- Closes the back of a benchtop plate reader's case and leaves its sockets within reach. It goes on last, from behind.
- Datum (mm): x from the case's left side, y from its front, z from the bench.
- Cover: ends at y 235, 556 wide, top at z 168, or 172 left of x 432. Its tongue is 2.5 long and lies 1.9 inside the skin.
- Deck below: z 85, with a kerb 2.5 high from x 6 to 551, back to y 375.5.
- Steel socket panel: rear face y 366, top z 160, M4 nuts at x 60, 300 and 533, z 124.
- On that panel, all at z 124: serial socket at x 354, 60 mm fan at x 410, mains inlet 31 x 52 at x 485.
- Plugs need the bench behind y 380.
- Fingers and liquid must not get behind the panel. Wiped with 70% ethanol.
- Yearly need: 800.

This is a deep shell that slides on from behind, so it is injection moulded with its draw along the same direction. ABS V0 is flame-retardant, which suits the mains inlet beside it. Walls are 3.5 mm.

The outside has only 0.6° of draft. Over 144 mm that takes off 144 x tan 0.6° = 1.5 mm, so the hood nearly continues the cover's lines, and its roof still clears the panel's top by 3 mm. At the front, a 1.6 mm lip covers the cover's tongue with 0.3 mm of play. The lower edge stands outside the kerb.

One opening, 185 x 62 mm, serves both sockets and the fan. A collar runs inward from it and ends 0.5 mm from the panel, which keeps fingers out and leaves liquid little way in.

Three posts bear on the panel at the nuts, so tightening the screws does not bend the back wall. The screw heads sit deep in 8.6 mm wells. Grooves 1.2 mm deep line the back.

CAD program (build123d, mm):

```python
"""Rear hood."""

from functools import cache
from math import radians, tan
from build123d import *

CUT, LOW = Mode.SUBTRACT, (Align.CENTER, Align.CENTER, Align.MIN)
UP = (0, 0, 1)
AFT = (0, 1, 0)
CLEAR = {3: 3.4, 4: 4.5}


def grid(xs, ys):
    return [(x, y) for x in xs for y in ys]


WIDTH, DEPTH, WALL, DRAFT, EDGE = 580, 380, 3.5, 1.5, 4.5
LEAN = tan(radians(DRAFT))
SEAM_Z = 68
DECK_Z = 85
CONSOLE_X = 432
LAP, LAP_PLAY = 2.5, 0.15  # half laps at the seams
GROOVE_PITCH, GROOVE_W, GROOVE_DEEP = 11.25, 2.8, 0.8
GROOVES_X = [WIDTH / 2 + k * GROOVE_PITCH for k in range(-23, 24)]
BAY_X, BAY_Y, HOOD_Y, HOOD_Z, HOOD_STEP, HOOD_DRAFT, HOOD_GROOVE_L = 557, 216, 235, 168, 4, 0.6, 28
HOOD_BACK = DEPTH - 0.5
CHASSIS = (34, 546, 36, 366)
PORT_Z = 124
PORT_WINDOW = (330, 515, 93, 155)
HOOD_SCREWS = grid((60, 300, 533), (PORT_Z,))


def outline(x0, x1, y0, y1, r=0, plane=Plane.XY):
    with BuildSketch(plane) as sketch:
        with Locations(((x0 + x1) / 2, (y0 + y1) / 2)):
            RectangleRounded(x1 - x0, y1 - y0, r) if r else Rectangle(x1 - x0, y1 - y0)
    return sketch.sketch


def grown(box, by):
    return box[0] - by, box[1] + by, box[2] - by, box[3] + by


def facing(direction, points):
    return [Plane(p, z_dir=direction).location for p in points]


def peg(d, length, points=((0, 0, 0),), along=UP, draft=0, mode=Mode.ADD):
    with Locations(*facing(along, points)):
        if draft:
            Cone(d / 2, d / 2 + length * tan(radians(draft)), length, align=LOW, mode=mode)
        else:
            Cylinder(d / 2, length, align=LOW, mode=mode)


def bore(d, depth, points=((0, 0, 0),), along=UP, draft=0):
    peg(d, depth, points, along, draft, CUT)


def groove(start, outward, run):
    """The steel of one groove with sloping flanks, from a point on the face."""
    across = Vector(outward).cross(Vector(run))
    with BuildPart() as steel:
        with BuildSketch(Plane(start, x_dir=across, z_dir=across.cross(Vector(outward)))):
            foot, mouth = GROOVE_W / 2 - GROOVE_DEEP, GROOVE_W / 2 + 1
            Polygon((-foot, -GROOVE_DEEP), (foot, -GROOVE_DEEP), (mouth, 1), (-mouth, 1), align=None)
        extrude(amount=Vector(run).length, dir=Vector(run).normalized())
    return steel.part


def bay_section(w, y, z):
    """The stepped section of the rear bay, from z up."""
    high, low, inset = HOOD_Z + HOOD_STEP - w, HOOD_Z - w, lambda h: w + (h - SEAM_Z) * LEAN
    with BuildSketch(Plane.XZ.offset(-y)) as section:
        Polygon((inset(z), z), (BAY_X - inset(z), z), (BAY_X - inset(low), low), (CONSOLE_X + HOOD_STEP - 0.4 * w, low),
                (CONSOLE_X - 0.4 * w, high), (inset(high), high), align=None)
    return section.sketch


def bay_body(w, back):
    with BuildPart() as bay:
        extrude(bay_section(w, back, SEAM_Z), back - BAY_Y)
        split(bisect_by=Plane((0, BAY_Y + w, SEAM_Z), z_dir=(0, 1, -LEAN)))
        front = bay.faces().sort_by(Axis.Y)[0].edges()
        shoulders = bay.edges().filter_by(Axis.Y).filter_by(lambda e: abs(e.center().X - CONSOLE_X) > 20)
        fillet([e for e in front + shoulders if e.center().Z > DECK_Z], EDGE - w)
    return bay.part


@cache
def hood_body(w):
    with BuildPart() as body:
        extrude(-bay_section(w, HOOD_Y + 0.2, DECK_Z - 2 - 3 * w).face(), HOOD_BACK - w - HOOD_Y - 0.2, taper=HOOD_DRAFT)
        fillet([e for e in body.edges() if e.center().Z > DECK_Z + 9 and e.center().Y > HOOD_Y + 9
                and (abs(e.center().X - CONSOLE_X) > 20 or e.center().Y > HOOD_BACK - 9)], EDGE - w)
    return body.part


def hood_lap():
    return bay_body(WALL / 2 - LAP_PLAY, HOOD_Y + LAP + 0.4)


panel, (x0, x1, z0, z1) = CHASSIS[3], PORT_WINDOW
sag = (HOOD_BACK - HOOD_Y) * tan(radians(HOOD_DRAFT))
with BuildPart() as hood:
    add(hood_body(0))
    add([hood_body(WALL), hood_lap()], mode=CUT)
    split(bisect_by=Plane.XY.offset(DECK_Z))
    tops = [(x, HOOD_Z - sag + HOOD_STEP * (x < CONSOLE_X)) for x in GROOVES_X[:-1] if abs(x - CONSOLE_X - 2) > 5]
    add([groove((x, HOOD_BACK, z - 0.5), UP, (0, -HOOD_GROOVE_L, 0.9) if x > CONSOLE_X else (0, -7, 0.3)) for x, z in tops], mode=CUT)
    add([groove((x, HOOD_BACK - 0.4, z), AFT, (0, 0, -9 if x0 - 4 < x < x1 + 4 or min(abs(x - s[0]) for s in HOOD_SCREWS) < 8 else DECK_Z - z)) for x, z in tops], mode=CUT)
    inside = Plane.XZ.offset(WALL - HOOD_BACK)
    extrude(outline(*grown(PORT_WINDOW, 2.2), 5, inside), HOOD_BACK - WALL - panel - 0.5, taper=1)
    extrude(outline(*PORT_WINDOW, 3, Plane.XZ.offset(-HOOD_BACK)), HOOD_BACK - panel, taper=1, mode=CUT)
    seats = [(x, panel, z) for x, z in HOOD_SCREWS]
    peg(13.5, HOOD_BACK - panel - 2, seats, AFT, draft=1)
    bore(CLEAR[4], 3, seats, AFT)
    bore(8.6, HOOD_BACK - panel, [(x, y + 3, z) for x, y, z in seats], AFT, draft=1)

result = hood.part
```
